A peristaltic pump for crop spray needs its open side closed, in a way that lets a mechanic renew the tube. From the shaft's axis, the housing's rim is a half circle of 44.35 mm radius below and runs straight up to y = 48; four M4 screws pass at x = ±33.5, y = -33.5 and x = ±14, y = 43. The rotor ends 0.5 mm inside the rim and relies on this part to stay on its shaft. Two hose unions leave through open notches at x = ±34, their centres 14.5 mm below the rim; each has a waist 11 mm across between collars, from y = 44.7 to 48, and must not lift out of its notch. Leaks and washing wet it, and 6,000 are wanted each year.

The tube pushes outward on the housing, so this cover carries little more than the rotor's end float and the screws' clamping. A 3 mm plate in glass-filled nylon is enough, moulded flat with the housing's outline and two round ears for the lower screws.

Seven ribs, 2 mm high and 8 mm apart, stiffen the middle, where the rotor may rub. They are on the outside, so the rotor meets a plain face.

The unions are held by two tongues, 11.6 mm wide and 2.4 mm thick. They reach 8.9 mm into the notches, between the collars, and stop 0.1 mm above each waist. Fitting the cover therefore locks the hoses with no further parts, and four screws free everything for a new tube. The screw heads sit in 1 mm recesses.

A 3 mm hole through the plate at x = 0, y = -39.5 is the drain. The notches are at the top, so without it leaked spray and washing water would stand in the housing, rise to the shaft and spill on whoever renews the tube. Its lower edge lies 0.35 mm above the floor of the housing's 3 mm wall.

The cover can't drain the space behind the tube, which lies against that wall and dams it: water can stand there up to 26.8 mm below the shaft's axis. The housing's designer is therefore asked for a second 3 mm hole, through the bottom of the wall at x = 0, 26 mm in from the rim.

The part in CadQuery (millimetres):

```python
"""Pump cover."""

import cadquery as cq

DRAFT = 1
CAST_DRAFT = 2
CLEAR = {3: 3.4, 4: 4.5, 5: 5.5, 6: 6.6, 8: 8.5}
HOSE_D = 14.4
HOSE_R = 34
HOSE_Z = 18.5
TRACK_R = HOSE_R + HOSE_D / 2
PUMP_WALL = 3
PUMP_DEPTH = 33
PUMP_TOP = 48
PUMP_SCREWS = [(-33.5, -33.5), (33.5, -33.5), (-14, 43), (14, 43)]
DRAIN_D = 3
DRAIN_Y = -39.5  # just above the floor of the housing's wall


def pump_plan(corner=4):
    r = TRACK_R + PUMP_WALL + 0.15
    return (
        cq.Workplane("XY")
        .moveTo(-r, 0)
        .threePointArc((0, -r), (r, 0))
        .lineTo(r, PUMP_TOP - corner)
        .tangentArcPoint((-corner, corner))
        .lineTo(-r + corner, PUMP_TOP)
        .tangentArcPoint((-corner, -corner))
        .close()
    )


bosses = cq.Workplane("XY").pushPoints(PUMP_SCREWS[:2]).circle(9.6 / 2).extrude(PUMP_WALL, taper=CAST_DRAFT)

# stiffening ribs
ribs = cq.Workplane("XY", origin=(0, 0, PUMP_WALL)).rarray(1, 8, 1, 7).rect(56, 1.8).extrude(2, taper=3)

# tongues that keep the unions in
tongues = (
    cq.Workplane("XY")
    .pushPoints([(s * HOSE_R, PUMP_TOP - 1.6) for s in (-1, 1)])
    .rect(11.6, 2.4)
    .extrude(PUMP_DEPTH - HOSE_Z - 5.6, taper=DRAFT)
    .mirror("XY")
)

head_recesses = (
    cq.Workplane("XY")
    .pushPoints(PUMP_SCREWS)
    .circle(7.4 / 2)
    .extrude(1, taper=CAST_DRAFT)
    .mirror("XY")
    .translate((0, 0, PUMP_WALL))
)

cover = (
    pump_plan()
    .extrude(PUMP_WALL, taper=CAST_DRAFT)
    .union(bosses)
    .union(ribs)
    .union(tongues)
    .copyWorkplane(cq.Workplane("XY", origin=(0, 0, PUMP_WALL)))
    .pushPoints(PUMP_SCREWS)
    .hole(CLEAR[4])
    .copyWorkplane(cq.Workplane("XY", origin=(0, 0, PUMP_WALL)))
    .pushPoints([(0, DRAIN_Y)])
    .hole(DRAIN_D)  # lets out leaks and washing water
    .cut(head_recesses)
)

result = cover
```
